Something soft is needed between a spraying drone's skids and the ground. Each skid is an 18 mm aluminium tube, and there is room for one pad at each end: 170 mm of bare tube from the leg joint to the tube's end. The leg joint reaches 12 mm below the tube's axis and should stay off the ground when the craft stands.

The full craft lands at up to 3 g, which is about 190 N on each of the four pads. They lie in wet grass, mud and spray residue, and owners should be able to change one without tools. Make it 1,600 a year.

This is a wear part that has to go on by hand, so it is a plain length of foam tube, cut with a saw and needing no tool of its own.

The bore is 17 mm on an 18 mm tube. That stretch alone holds it, without glue or clips. The outside is 30 mm, so the tube's axis stands 15 mm up and the leg joint clears flat ground by 3 mm before any weight is on the foam. Standing full, each pad carries 190 N / 3, about 63 N, and a soft foam could use up those 3 mm. So the foam must be closed-cell, which also keeps water out, and take at least 0.035 MPa at 25% squeeze. It then sinks about 2 mm, on a strip 15 mm wide: 63 N / (15 x 160) is about 0.026 MPa. That leaves the joint about 1 mm. In a hard landing the joint may touch once the foam has given those 3 mm; I accept that.

At 160 mm long it fills the free end of the skid and leaves 10 mm to the joint. Once it has given 3 mm, the round pad bears on a strip 18 mm wide, and 190 N / (18 x 160) is about 0.07 MPa.

The model, in OpenSCAD:

```openscad
// Skid pad.

$fn = 96;

PAD_D = 30;
PAD_BORE = 17;
PAD_L = 160;

eps = 0.01;

// A round step on the X axis of the piece.
module rod(d, start, end) {
    translate([start, 0, 0])
        rotate([90, 0, 90])
            cylinder(d = d, h = end - start);
}

difference() {
    rod(PAD_D, 0, PAD_L);
    rod(PAD_BORE, -eps, PAD_L + eps);
}
```
